Can you draw the fixed half of a lid hinge? There are two behind a robot's bin, 40 mm to the left and right of its middle, 600 a year, and I'd like the same part left and right.

Datum: the hinge axis and the part's own middle plane. It stands on a metal ring 44 mm below the axis. The ring has M4 clearance holes 25 and 51 mm in front of the axis, screwed from below, and places for 4 mm dowels at 34 (round hole) and 60 (slot). An 8 mm hinge pin passes through.

The lid's moving half runs alongside, its face 8.3 from the middle plane. It carries a hardened 5 mm pin, 11 mm behind the axis when the lid is shut, which reaches to 2.3 from the middle plane. This pin must stop the lid at 95 degrees. The moving half lies on one side at the left and on the other at the right. The lid is lowered straight down with its pin already fitted, and the hinge pin follows. A push on the open lid puts 14 N m on each hinge.

The stop decides this part. 14 N m at a radius of 11 mm is about 1,270 N on a 5 mm pin that reaches 4.7 mm into the leaf: 54 MPa of bearing pressure. 6061-T6 takes that easily, and milling gives the track, so I mill the leaf from plate.

The leaf is 14 mm wide with a round knuckle of radius 16. The track is 5.4 wide and 5.5 deep. It comes straight down from the top, so the lid can be lowered on, then follows the pin's circle and ends where the pin meets solid metal at 95 degrees. I cut one in each face, which leaves a 3 mm web and makes the part fit either side.

The foot is 10 mm thick and runs forward to 66 mm from the axis. The M4 threads and the reamed dowel holes go right through it. The front screw sees about 250 N in a push. The bore is 8 H7.

The part in OpenSCAD (millimetres):

```openscad
// Hinge leaf.
// Lies flat about the hinge's axis. It has a track in each face, and so serves on either side.

$fn = 96;
eps = 0.01;

DOWEL_D = 4;
DOWEL_GRIP = 0.03;
HEAD_RING_Z = 689;
HEAD_RING_T = 5;
ON_HEAD_RING = HEAD_RING_Z + HEAD_RING_T;

HINGE_Y = 231;
HINGE_Z = 738;
HINGE_D = 8;
KNUCKLE_R = 16;
LID_STOP = 95;
STOP_PIN_D = 5;
STOP_PIN_AT = 11;
TRACK_W = 5.4;
TRACK_DEEP = 5.5;
LEAF_W = 14;
LEAF_T = 10;
LEAF_END = 165;
LEAF_SCREWS = [180, 206];
LEAF_DOWELS = [171, 197];
LEAF_H = HINGE_Z - ON_HEAD_RING;
LEAF_FILLET = 5;
LEAF_TOE = -4;      // where the sloping front meets the underside
LEAF_CORNER = -8;   // where its line meets the knuckle's upright tangent
LEAD_IN = 0.4;

half = LEAF_W / 2;

// The leaf's profile: knuckle, web and foot, with a fillet between web and foot.
module outline() {
    slope = atan2(KNUCKLE_R - LEAF_TOE, LEAF_H + LEAF_CORNER);
    offset(r = -LEAF_FILLET) offset(delta = LEAF_FILLET) {
        hull() {
            circle(KNUCKLE_R);
            translate([0, LEAF_CORNER + KNUCKLE_R * tan(slope / 2)])
                circle(KNUCKLE_R);
            translate([-KNUCKLE_R, -LEAF_H])
                square([LEAF_TOE + KNUCKLE_R, LEAF_T]);
        }
        translate([LEAF_END - HINGE_Y, -LEAF_H])
            square([LEAF_TOE - LEAF_END + HINGE_Y, LEAF_T]);
    }
}

// The stop pin's way: down from the top as the lid is put on, then round the hinge pin to the stop.
module stop_track() {
    turn = LID_STOP - (TRACK_W - STOP_PIN_D) / 2 / STOP_PIN_AT * 180 / PI;
    inner = STOP_PIN_AT - TRACK_W / 2;
    outer = STOP_PIN_AT + TRACK_W / 2;
    steps = 48;

    hull()
        for (y = [0, KNUCKLE_R])
            translate([STOP_PIN_AT, y]) circle(d = TRACK_W);
    polygon(concat(
        [for (k = [0 : steps]) let (a = -turn * k / steps) outer * [cos(a), sin(a)]],
        [for (k = [steps : -1 : 0]) let (a = -turn * k / steps) inner * [cos(a), sin(a)]]
    ));
    rotate(-turn) translate([STOP_PIN_AT, 0]) circle(d = TRACK_W);
}

// The hinge pin's bore, with a lead-in at each mouth.
module pin_bore() {
    cylinder(h = LEAF_W + 2 * eps, d = HINGE_D, center = true);  // H7 for the pin
    for (side = [0, 1])
        mirror([0, 0, side])
            translate([0, 0, half - LEAD_IN])
                cylinder(h = LEAD_IN + eps, r1 = HINGE_D / 2, r2 = HINGE_D / 2 + LEAD_IN + eps);
}

// Holes down through the foot.
module foot_holes(places, d) {
    for (y = places)
        translate([y - HINGE_Y, LEAF_T - LEAF_H + eps, 0])
            rotate([90, 0, 0])
                cylinder(h = LEAF_T + 2 * eps, d = d);
}

module hinge_leaf() {
    difference() {
        linear_extrude(height = LEAF_W, center = true) outline();
        pin_bore();
        for (low = [half - TRACK_DEEP, -half - eps])
            translate([0, 0, low])
                linear_extrude(height = TRACK_DEEP + eps) stop_track();
        foot_holes(LEAF_SCREWS, 4);                     // tapped
        foot_holes(LEAF_DOWELS, DOWEL_D - DOWEL_GRIP);  // reamed
    }
}

hinge_leaf();
```
